- Backbone of a bolt-together toy robot, at the back of its torso.
- Datum: the waist bolt's centre. The shoulder strip's bolt is 64 mm above it and the neck's bolt 96 mm, all square to the spine.
- Bolts have a 9 mm thread, flats 6.8 mm apart, a 15 mm head and a 16 mm shank, 20 mm at the waist. At shoulder and neck the shank also takes a 2.5 mm strip in front and a 6.5 mm nut behind.
- The waist bolt is free to turn in the spine. The shoulder strip must stay square to it, and its own bolt hole is keyed, 7.1 mm across the flats. The neck swings 38 degrees each way, and its bolt must not turn with it.
- A safety test twists the waist and neck in the spine's plane with 0.45 N m.
- The series puts holes on multiples of 16 mm.
- 50,000 a year.

Three bolts in line need no more than a flat strip. It is 21 mm wide, which leaves 5.75 mm beside a 9.5 mm hole, and 2.5 mm thick. With the front strip and a nut that uses 11.5 mm of the 16 mm shank.

The twist test bends it edgewise. At a round hole 450 N mm on 167 mm³ gives 2.7 MPa, far below what HDPE bears, and HDPE bends in a fall where a brittle plastic would crack.

The two upper holes are keyed, 7.1 mm across their flats. The neck's bolt therefore stays with the spine, and the shoulder bolt can hold its strip square. The play of 0.3 mm lets a bolt turn about three degrees each way in a keyed hole. The strip's hole has the same play, so the keys alone stop the strip only at about six degrees from square: set it square before the nut is tightened. The waist hole is round, and so is a spare one 32 mm above it.

A two-plate mould does it, gated at one end so that the melt runs along the strip. All outer edges are drafted from mid-thickness.

The part in CadQuery (millimetres):

```python
"""Spine, lying on its back: the waist hole is at the origin, up is +x, and the front is z = T."""

from math import radians, tan
import cadquery as cq

PITCH = 16
SPAN = 2 * PITCH  # from hole to hole along a strip
HOLE = 9.5
WIDTH = 21
T = 2.5  # every strip, plate and bracket; the strips are meant to bend
EDGE_R = 0.8
SLOT_L, SLOT_W = 13, 3.6
GROOVE_W, GROOVE_DEPTH, GROOVE_OFF = 2.4, 0.3, 5.5  # flex grooves beside each slot
DRAFT, CORE_DRAFT = 1, 0.6
FLATS = 6.8
KEY_PLAY = 0.3  # across the flats of a keyed hole, which keeps a pivot's bolt from turning in its nut
LEAN = tan(radians(CORE_DRAFT))


def flatted(d, across, height):
    """A circle with two flats toward -x and +x, drafted both ways from y = 0: a shank, or the core of a keyed hole."""
    x = across / 2
    flats = (
        cq.Workplane("XY")
        .polyline([(x, 0), (x - d * LEAN, d), (d * LEAN - x, d), (-x, 0), (d * LEAN - x, -d), (x - d * LEAN, -d)])
        .close()
        .extrude(height)
    )
    return cq.Workplane("XY").circle(d / 2).extrude(height).intersect(flats)


def rounded_slots(places, width):
    """Rectangles of the slots' length with round corners."""
    return cq.Sketch().push(places).rect(SLOT_L, width).reset().vertices().fillet(EDGE_R).reset()


count = 4
keyed = [2, 3]
turn = 90

length = (count - 1) * SPAN
holes = [(k * SPAN, 0) for k in range(count) if k not in keyed]
slots = [(PITCH + k * SPAN, 0) for k in range(count - 1)]
grooves = [(x, y) for x, _ in slots for y in (-GROOVE_OFF, GROOVE_OFF)]

# A flat moulding on z = 0, drafted both ways from its middle, with round edges
part = (
    cq.Workplane("XY", origin=(length / 2, 0, T / 2))
    .slot2D(length + WIDTH, WIDTH)
    .extrude(T / 2, both=True, taper=DRAFT)
    .faces("<Z or >Z")
    .edges()
    .fillet(EDGE_R)
)

# Holes and slots, widening toward the back
front = cq.Workplane("XY", origin=(0, 0, T))
part = part.cut(front.pushPoints(holes).circle(HOLE / 2).extrude(-T, taper=-DRAFT))
part = part.cut(front.placeSketch(rounded_slots(slots, SLOT_W)).extrude(-T, taper=-DRAFT))

# Keyed holes
key = flatted(HOLE, FLATS + KEY_PLAY, T).rotate((0, 0, 0), (0, 0, 1), turn)
for k in keyed:
    part = part.cut(key.translate((k * SPAN, 0, 0)))

# Flex grooves
part = part.cut(front.placeSketch(rounded_slots(grooves, GROOVE_W)).extrude(-GROOVE_DEPTH, taper=45))

result = part
```
